A robot's leg has a power lead running down its outer side, and the leg regularly lands on that side. This part holds the lead and protects it.
- Lead: 5.5 mm over its sleeve, lying straight on a flat surface.
- Surface: two M3 threads, 17 mm apart, one on each side of the lead.
- The lead must not creep along when a loop further on is pulled.
- Load: up to 811 N pressing the part flat against the surface through a mat. None of it may rest on the lead, and no screw head may touch the floor.
- The lead is already in place when the part goes on.
- Eight a year, indoors.

The load has to pass round the lead, so the clip is a saddle with two solid feet: 28 × 12 mm and 8 mm high. Its channel is 5.5 mm wide and 5.2 high. That squeezes the lead by 0.3 mm, enough to grip it, while the feet stop the clip from going any lower. Over the lead remain 2.8 mm of nylon.

The feet rest on about 250 mm², so 811 N gives some 3 MPa. The screw heads bear 3 mm above the surface, in pits that leave a button head more than 3 mm below the top. The upper edges are chamfered by 1.5 mm.

It is printed in PA12 powder on its side. The layers then follow the arch of the saddle, and the pull of the screws doesn't peel them apart.

CAD program (build123d, mm):

```python
"""Cable clip. A flat saddle over a leg's lead: in a side fall the floor bears on its two feet, and not on the lead."""

from build123d import *

X = Vector(1, 0, 0)
Z = Vector(0, 0, 1)
CLEAR = {2.5: 2.9, 3: 3.4, 4: 4.5}
HEAD_ROOM = {2.5: 5.5, 3: 6.5, 4: 8}
SEAT = {2.5: 3, 3: 4, 4: 5.5}  # a screw's hole is cut 1 deeper than this below its head; the clip's wall there is CLIP_FOOT
LEG_LEAD = {1: 5.5, 2: 7}
RELIEF_SEAT = 5.2
CLIP, CLIP_PITCH, CLIP_FOOT = (28, 12, 8), 17, 3
UP = (Align.CENTER, Align.CENTER, Align.MIN)
DOWN = (Align.CENTER, Align.CENTER, Align.MAX)
CUT = Mode.SUBTRACT


def facing(at, z, x=None):
    """A place at a point, with its z axis (and x axis) along the given directions."""
    return Location(Plane(origin=at, x_dir=x, z_dir=z))


def raised(spots, height):
    return [spot * Pos(0, 0, height) for spot in spots]


def on_level(z, points, way=1):
    return [facing((x, y, z), Z * way, X) for x, y in points]


def posts(spots, d, depth, mode=Mode.ADD):
    """Round posts that reach down from each place."""
    with Locations(*spots):
        Cylinder(d / 2, depth, align=DOWN, mode=mode)


def holes(spots, d, depth):
    posts(spots, d, depth, CUT)


def seats(spots, size, room, wall=None, series=CLEAR):
    """Counterbored holes: each place is where the screw's head bears."""
    holes(spots, series[size], wall or SEAT[size] + 1)
    holes(raised(spots, room), HEAD_ROOM[size], room)


def clip_screws(at):
    return [(at[0] + s * CLIP_PITCH / 2, at[1]) for s in (1, -1)]


with BuildPart() as part:
    Box(*CLIP, align=UP)
    chamfer(part.edges().group_by(Axis.Z)[-1], 1.5)
    with BuildSketch(Plane.XZ):
        SlotOverall(2 * RELIEF_SEAT, LEG_LEAD[1], rotation=90)
    extrude(amount=CLIP[1], both=True, mode=CUT)
    seats(on_level(CLIP_FOOT, clip_screws((0, 0))), 3, CLIP[2])

result = part.part
```
